Please design a closed nut for the ends of a graphite rod that clamps a live bar in a vacuum furnace. It has to cover the rod's end completely, yet trap neither gas when the tube is pumped down nor acid after washing.

The rod lies level and has an M8 × 1.25 thread with a 0.8 mm end chamfer. It stands 10 to 14 mm out of a flat face, depending on how far the nut at its other end has been run on. That face has an 8.4 mm hole, and its nearest edge is 8 mm from the axis. A neighbouring 16 mm round nut sits 21 mm away. The same thin socket, for two flats 14 mm apart, should turn both.

Torque is 0.5 N·m, for a pull of 310 N. Heat reaches 600 °C, and no metal may be used. 4,000 a year.

The varying rod end sets the depth. The thread is 14 mm deep and the tap drill goes on to 16 mm, so the tap has room and the longest rod end still fits. At the shortest, 10 mm less the chamfer leaves about 9 mm of thread, more than one diameter.

A 1.5 mm vent through the tip lets gas out, but it doesn't drain a level nut. The vent's lower edge is 0.75 mm below the axis and the thread reaches 4 mm below it, so acid would stay about 3 mm deep. A single drain hole in the side could stop on top, and a ring of them would open the cover over the rod's end.

So these nuts come off before every acid wash, while the neighbouring nuts hold the bar. They are washed and rinsed apart from the rod, then dried mouth down on a rack, where they empty through the open bore and the vent lets air in. Nothing holds the rod meanwhile, so it is set to stand out about equally at both ends before the nuts go back at 0.5 N·m.

The nut is turned from graphite rod, 16 mm in diameter to stay on the face, and 19 mm long. Above 11 mm it tapers to an 8 mm tip. The wall is still about 1.9 mm beside the drilled end, where no thread pulls.

Two flats, 14 mm apart, are milled from 5 mm above the seat, so the shared socket fits and the seat keeps its full ring.

CAD program (FreeCAD, mm):

```python
"""Cap nut."""

import math

import FreeCAD as App
import Part
from FreeCAD import Vector

M6, M8 = (6, 1), (8, 1.25)
TAP_DRILL = {M6: 5, M8: 6.8}
BAR_NUT_D = 16
NUT_L = 11
NUT_EDGE = 0.5
ACROSS_FLATS, FLATS_FROM = {M6: 11, M8: 14}, 5  # spanner sizes
CAP_NUT_L, CAP_NUT_TIP = 19, 8
CAP_NUT_THREAD, CAP_NUT_DEPTH, DRILL_POINT, VENT_D = 14, 16, 140, 1.5  # vents gas only: the nut comes off for the acid wash


def with_flats(blank, thread):
    half = ACROSS_FLATS[thread] / 2
    for y in (half, -half - BAR_NUT_D):
        blank = blank.cut(Part.makeBox(2 * BAR_NUT_D, BAR_NUT_D, CAP_NUT_L, Vector(-BAR_NUT_D, y, FLATS_FROM)))
    return blank


outer, major, core = BAR_NUT_D / 2, M8[0] / 2, TAP_DRILL[M8] / 2
points = [(major, 0), (outer - NUT_EDGE, 0), (outer, NUT_EDGE), (outer, NUT_L), (CAP_NUT_TIP / 2, CAP_NUT_L),
          (0, CAP_NUT_L), (0, CAP_NUT_DEPTH + core / math.tan(math.radians(DRILL_POINT / 2))), (core, CAP_NUT_DEPTH),
          (core, CAP_NUT_THREAD), (major, CAP_NUT_THREAD)]
profile = Part.Face(Part.makePolygon([Vector(x, 0, z) for x, z in points + points[:1]]))
part = profile.revolve(Vector(0, 0, 0), Vector(0, 0, 1), 360)
part = part.cut(Part.makeCylinder(VENT_D / 2, 2 * CAP_NUT_L))

result = with_flats(part, M8)
Part.show(result)
```
